A cup gripper's right jaw needs a shroud that moves with it and fills the open front of the gripper's hood. Datum: the tool axis at the jaw's front face. z points toward the cup, y to the left as seen from the cup, x up.

Two steel sleeves, 8 mm across, stand on the jaw at x = −10, y = −13 and −23. They clamp the finger, whose back lies at z = 12, and carry the whole 140 N grip. Your part must take no clamping load. The jaw travels 6 mm each way from this position, and the left side mirrors it.

The gripper's body reaches y = −37. The hood is open below x = 2 and ahead of z = −30; its flank is at y = −46 and its underside at x = −45. Coffee splashes and a wet cloth are normal. We need 50 a year.

With the sleeves taking the grip, this piece only has to fit and stay clean, so it is printed in PA12 powder, which needs no tool at 50 a year, and painted, because the bare print is porous and takes coffee stains.

It is an L in plan, 42 mm high. The front plate is 11.7 mm thick, 0.3 short of the finger, so the screws can't squeeze it. Two 8.3 mm holes go over the sleeves with a glue gap. The plate starts 7.5 mm from the axis, which leaves 3 mm between the two shrouds when the jaws are fully closed.

At the side a 9 mm cheek turns back beside the gripper. Its inner face is at y = −44, so it still clears the body by 1 mm at the end of travel, and its tail stops 2 mm ahead of the hood's edge. The bend has 5 mm radii inside and outside, which wipe clean.

CAD program (FreeCAD, mm):

```python
"""Right finger arm. x and y are the brief's; z = 0 lies 92 behind the jaw's front face, on the tool flange."""

import FreeCAD as App
import Part
from FreeCAD import Vector

ADAPTER_T = 10
GRIPPER = (40, 74, 70)
GRIPPER_NOSE = ADAPTER_T + GRIPPER[2]
JAW = (14, 22, 12)
JAW_X = -10
JAW_Y = 18
JAW_SCREWS = (13, 23)
HOOD_NOTCH = (2, 62)
ARM_X, ARM_T, ARM_CHEEK = (-42, 0), 12, (44, 53)
SLEEVE_D = 8
ARM_PLAY = 0.3  # the printed arm is bonded on the sleeves, and is this much short of the finger


def figure(points):
    """A closed outline on a plane."""
    return Part.Face(Part.makePolygon(points + points[:1]))


side = -1

front, (inner, outer) = GRIPPER_NOSE + JAW[2], ARM_CHEEK
heel, tail, face = JAW_Y - JAW[1] / 2 + 0.5, HOOD_NOTCH[1] + 2, front + ARM_T - ARM_PLAY
corners = [(heel, front), (inner, front), (inner, tail), (outer, tail), (outer, face), (heel, face)]
part = figure([Vector(ARM_X[0], side * y, z) for y, z in corners]).extrude(Vector(ARM_X[1] - ARM_X[0], 0, 0))
part = part.makeFillet(5, [e for e in part.Edges if e.BoundBox.XLength > 1
                           and abs(e.CenterOfMass.y) > inner - 1 and e.CenterOfMass.z > tail + 1])
for y in JAW_SCREWS:
    part = part.cut(Part.makeCylinder((SLEEVE_D + ARM_PLAY) / 2, ARM_T + 2, Vector(JAW_X, side * y, front - 1)))

result = part
Part.show(result)
```
